The operator of a heat press sets its pressure by turning a vertical M12 screw at the back, with the press open, and needs something to grip. The screw ends 13 mm above a locked nut, 18 mm across flats, on which the grip is to seat. Two housings stand either side, 96 mm apart, their tops 15 mm below that seat at the lowest setting. Turning takes about 1 N·m, for up to seven turns at a time, with a dry or slightly greasy hand. It is used indoors, away from the heated parts. Make 2,000 a year.

At 48 mm across, the knob needs about 40 N at its rim for 1 N·m, which fingers manage easily. Six lobes, formed by notches 5 mm deep, keep a greasy hand from slipping. A hub 12 mm high and 25 mm across lifts the lobes above the nut, so fingers pass well over the housings.

It is moulded in bakelite round a bought brass insert, because a thread moulded in the plastic would wear and strip. The recess for the insert is 17 mm across and 17 mm deep, and leaves nearly 4 mm of wall in the hub. The insert's 14 mm thread is deeper than the screw's 13 mm, so the knob seats on the nut before the screw bottoms.

The mould parts at the underside of the lobes. From there the lobes taper upward by 1.5° and the hub tapers downward, so both halves release. The top is domed, 4.5 mm lower at the rim.

CAD program (CadQuery, mm):

```python
"""Knob."""

import math

import cadquery as cq

KNOB_D = 48
KNOB_H = 17
HUB_D = 25
HUB_H = 12
LOBES = 6
INSERT_D = 17
INSERT_L = 17

star = (
    cq.Sketch()
    .circle(KNOB_D / 2)
    .parray(KNOB_D / 2 + 3, 0, 360, LOBES)
    .circle(8, mode="s")
    .reset()
    .vertices()
    .fillet(2)
)
knob = (
    cq.Workplane("XY", origin=(0, 0, HUB_H))
    .placeSketch(star)
    .extrude(KNOB_H, taper=1.5)
)

# Domed top, falling 4.5 mm from the centre to the rim
dome_r = ((KNOB_D / 2) ** 2 + 4.5**2) / (2 * 4.5)
dome_mid = (KNOB_D / 4, math.sqrt(dome_r**2 - (KNOB_D / 4) ** 2) - dome_r)
dome = (
    cq.Workplane("XZ", origin=(0, 0, HUB_H + KNOB_H))
    .moveTo(0, 0)
    .threePointArc(dome_mid, (KNOB_D / 2, -4.5))
    .lineTo(KNOB_D, -4.5)
    .lineTo(KNOB_D, 1)
    .lineTo(0, 1)
    .close()
    .revolve(360, (0, 0), (0, 1))
)

hub = (
    cq.Workplane("XZ")
    .polyline([(0, 0), (HUB_D / 2 - 0.3, 0), (HUB_D / 2, HUB_H), (0, HUB_H)])
    .close()
    .revolve(360, (0, 0), (0, 1))
)
insert = cq.Workplane("XY").circle(INSERT_D / 2).extrude(INSERT_L)

result = knob.cut(dome).union(hub).cut(insert)
```
